The handle of our pool robot can be shifted fore and aft and locked at seven places, 18 mm apart. Design the piece behind the shell that guides and locks it; two per robot, 40,000 a year.

Depths are from the robot's centre plane, heights from the floor.
- The handle's shoe is 60 mm long and reaches from height 188 to 217. Its back runs at depth 155.25, and the shell's cheek covers its front; the cheek's inside leans from depth 165 at height 188 to 162.5 at height 217.
- An M5 screw runs inward from the shoe at height 204. Its head, 8.5 mm across and 5 mm high, is sprung outward and locks. A button pushes it 3 mm inward to free it.
- The shell has two screw bosses facing down at height 220, 58 mm either side of the middle, depth 144, for 4.2 mm screws.
- The chassis wall stands behind at depth 142, within 50 mm of the middle. It is flat up to height 209.5, and above that it rounds off into a roof at 214.

A sideways pull on the handle puts 13.2 N m on the shoe; hauling out puts up to 125 N along the slide. Wet, chlorinated.

The shoe tries to tip under 13.2 N m, so the rail must be stiff and must not creep. I mould it in PP-GF30.

It is a channel, open toward the shell. Its height of 29.5 mm gives the shoe 0.25 mm above and below. The channel's ends stop the shoe after 54 mm each way, so no separate stops are needed.

The web behind the shoe is 4 mm thick. A slot of 5.6 mm lets the M5 screw travel, and seven round notches, 9 mm wide and 2 mm deep, catch its head from behind. The button's 3 mm stroke lifts the head clear by 1 mm. The slot takes the middle 5.6 mm out of each notch's wall, just where the head pushes. With 125 N on one notch the bearing pressure on the rest is 125 / ((8.5 − 5.6) × 2) = 21.6 MPa. That is under a third of the 70 MPa or so that PP-GF30 bears for a short time, so the notch holds, though the head will bruise the slot's corners a little.

Two ribs on the back end 0.3 mm from the chassis. The upper one stands where the wall begins to round off, so only its lower edge comes that near. When the shoe pushes inward, the web leans on the chassis instead of bending. At the end notches 36 mm of the shoe reach past the ribs, and there the web has to hold by itself. They stand above and below the path of the screw head.

Two 4 mm tabs at the top take the screws from below; a slide forms their holes.

The part in CadQuery (millimetres):

```python
"""Handle rail."""

import math
import cadquery as cq

DRAFT = 0.6
WALL = 3
CLEAR = 4.6
PIVOT_Z = 204
NOTCH_PITCH = 18
NOTCHES = 7
HANDLE_TRAVEL = NOTCH_PITCH * (NOTCHES - 1) / 2
RAIL_IN, RAIL_CATCH, RAIL_WEB, RAIL_OUT, RAIL_LOW, RAIL_TOP, RAIL_TAB = 151, 153, 155, 161.4, 185, 220, 4
SHOE_HALF = 30
SHOE_LOW = -16
SHOE_TOP = 13
SHOE_PLAY = 0.25
RAIL_SCREWS = [(x, 144) for x in (-58, 58)]
RAIL_RIBS = (191, 211)
RIM_Z = 12
CHASSIS_Y = 144
RIDGE_X = 52


def lean(length, angle=DRAFT):
    return length * math.tan(math.radians(angle))


def oblong(width, height, r):
    return cq.Sketch().rect(width, height).vertices().fillet(r)


def make_handle_rail():
    """A channel for the handle's shoe, and notches for the head of the M5 screw. Two ribs lean on the chassis"""
    end = HANDLE_TRAVEL + SHOE_HALF + 0.1
    rail = (
        cq.Workplane("ZX", origin=(0, RAIL_IN, (RAIL_LOW + RAIL_TOP) / 2))
        .placeSketch(oblong(RAIL_TOP - RAIL_LOW, 2 * (end + WALL), 2))
        .extrude(RAIL_OUT - RAIL_IN, taper=DRAFT)
    )
    channel = (
        cq.Workplane("ZX", origin=(0, RAIL_WEB, PIVOT_Z + (SHOE_LOW + SHOE_TOP) / 2))
        .placeSketch(oblong(SHOE_TOP - SHOE_LOW + 2 * SHOE_PLAY, 2 * end, 1))
        .extrude(RAIL_OUT - RAIL_WEB, taper=-DRAFT)
    )
    slot = (
        cq.Workplane("ZX", origin=(0, RAIL_IN, PIVOT_Z))
        .slot2D(2 * HANDLE_TRAVEL + 5.6, 5.6, 90)
        .extrude(RAIL_WEB - RAIL_IN, taper=1)
    )
    notches = (
        cq.Workplane("ZX", origin=(0, RAIL_IN, PIVOT_Z))
        .rarray(1, NOTCH_PITCH, 1, NOTCHES)
        .circle(9 / 2)
        .extrude(RAIL_CATCH - RAIL_IN, taper=1)
    )
    rail = rail.cut(channel).cut(slot).cut(notches)

    for z in RAIL_RIBS:
        rib = (
            cq.Workplane("XZ", origin=(0, RAIL_IN, z))
            .rect(2 * (RIDGE_X - 4), 2.5)
            .extrude(RAIL_IN - (wall_y(z) + 0.3), taper=DRAFT)
        )
        rail = rail.union(rib)
    for x, y in RAIL_SCREWS:
        tab = (
            cq.Workplane("XZ", origin=(x, RAIL_IN, RAIL_TOP - RAIL_TAB / 2))
            .rect(22, RAIL_TAB)
            .extrude(RAIL_IN - (y - 6), taper=DRAFT)
        )
        rail = rail.union(tab)

    screws = (
        cq.Workplane("XY", origin=(0, 0, RAIL_TOP - RAIL_TAB))
        .pushPoints(RAIL_SCREWS)
        .circle(CLEAR / 2)
        .extrude(RAIL_TAB + 1)
    )
    return rail.cut(screws)


def wall_y(z):
    """The outside of the chassis' side wall."""
    return CHASSIS_Y - lean(z - RIM_Z)


result = make_handle_rail()
```
